A soft lithium pouch cell has to be fixed to the floor of its battery case.

- The cell measures 25 x 48 x 10 mm and weighs 26 g. Its long edges are rounded by 2 mm, so its flat underside is 21 mm wide.
- The case floor is flat over that area. Walls close to both ends of the cell take endwise shocks.
- From floor to lid there is 11.6 mm, and at least 1 mm must stay free above the cell for swelling. The lid is 1 mm thick.
- A film thermistor, 3.6 x 10 mm and 0.5 mm thick, is glued on top of the cell near its front end.
- A drop loads the cell with 100 times its weight, in any direction.
- Nothing hard may press into the pouch.
- Yearly need: 100,000.

Height decides the thickness. With 10 mm of cell and 1 mm for swelling, only 0.6 mm is left, so I use foam tape 0.5 mm thick, which leaves 1.1 mm free above the bare cell. Under a flat lid only 0.6 mm would stay free over the thermistor, 0.4 mm too little, and a swelling cell could press it into the pouch. Thinner tape is no way out, as just 0.1 mm would be left for it. So I ask the designer of the lid for a pocket in its underside, centred over the thermistor, 5 x 12 mm and 0.4 mm deep. With it 0.6 + 0.4 = 1 mm stays free there, and 0.6 mm of lid is left. Until the lid has this pocket, the 1 mm is missed over the thermistor, and no pack should be made. Foam also evens out small bumps in the floor that could press into the pouch, and adhesive on both faces needs no further fastening.

The piece is 18 x 44 mm. That leaves 1.5 to 2 mm to the edges of the cell's flat area, so it may be laid a little off centre. The drop pulls the cell with 26 N. Spread over 792 mm² that is 0.03 N/mm², a light load for such tape.

It is die cut, with 1 mm corner radii so that no corner starts to lift.

The model, in CadQuery:

```python
"""Cell tape."""

import cadquery as cq

PAD_R = 1
TAPE = (18, 44, 0.5)

result = (
    cq.Workplane("XY")
    .box(*TAPE, centered=(True, True, False))
    .edges("|Z")
    .fillet(PAD_R)
)
```
